The free front end of a ball screw turns at up to 3,000 rpm inside a hollow steel rod that slides over it at 500 mm/s, and it must not whip against the rod. The screw's end carries a sealed bearing, 16 mm outside and 5 mm wide, with a circlip directly in front of it that sweeps a 14 mm circle; the rod's bore is 22 mm and may wander slightly from the screw's axis. This part fills the space between bearing and bore, must let the air in the rod pass, and is needed 800 times a year.

The bearing takes the rotation, so this part only has to slide. Acetal runs on the steel bore with little grease and can spring over the bearing, which saves a fastener. It is turned from rod and then slit.

The outside is 21.7 mm. The 0.3 mm of play in the bore lets the rod wander without bending the screw, while the tip is still caught before it can whip far.

Inside, a groove 16 mm across and 5.1 mm wide holds the bearing between two lips of 14.8 mm. The lips overlap the bearing by 0.6 mm and clear the circlip's sweep by 0.4 mm. Tapered mouths help them over the bearing.

The 3 mm slit lets the ring open for fitting and then serves as the air passage. At 8 mm long, the bush has a lip of 1.45 mm on each side of the groove.

CAD program (CadQuery, mm):

```python
"""Tip bush."""

import cadquery as cq

LEAD_IN = 0.5
TIP_BEARING_D = 16
TIP_BEARING_W = 5
TIP_BUSH_D, TIP_BUSH_L, TIP_BUSH_LIP_D, TIP_BUSH_PLAY = 21.7, 8, 14.8, 0.1  # holds that bearing between two lips, and slides in the rod with room for the run-out of its bore
TIP_BUSH_SPLIT = 3  # lets it spring over the bearing, and the air in the rod pass
TIP_BUSH_GROOVE_W = TIP_BEARING_W + TIP_BUSH_PLAY
TIP_BUSH_BORE = [(TIP_BUSH_LIP_D + 2 * LEAD_IN, 0), (TIP_BUSH_LIP_D, 1), (TIP_BUSH_LIP_D, TIP_BUSH_L - 1), (TIP_BUSH_LIP_D + 2 * LEAD_IN, TIP_BUSH_L)]


bore = (
    cq.Workplane("XZ")
    .polyline([(0, 0), *[(d / 2, z) for d, z in TIP_BUSH_BORE], (0, TIP_BUSH_L)])
    .close()
    .revolve(360, (0, 0, 0), (0, 1, 0))
)
groove = (
    cq.Workplane("XY")
    .workplane(offset=(TIP_BUSH_L - TIP_BUSH_GROOVE_W) / 2)
    .circle(TIP_BEARING_D / 2)
    .extrude(TIP_BUSH_GROOVE_W)
)
split = cq.Workplane("XY").box(TIP_BUSH_SPLIT, TIP_BUSH_D, TIP_BUSH_L, centered=(True, False, False))

bush = (
    cq.Workplane("XY")
    .circle(TIP_BUSH_D / 2)
    .extrude(TIP_BUSH_L)
    .edges("%CIRCLE")
    .chamfer(LEAD_IN)
    .cut(bore)
    .cut(groove)
    .cut(split)
)

result = bush
```
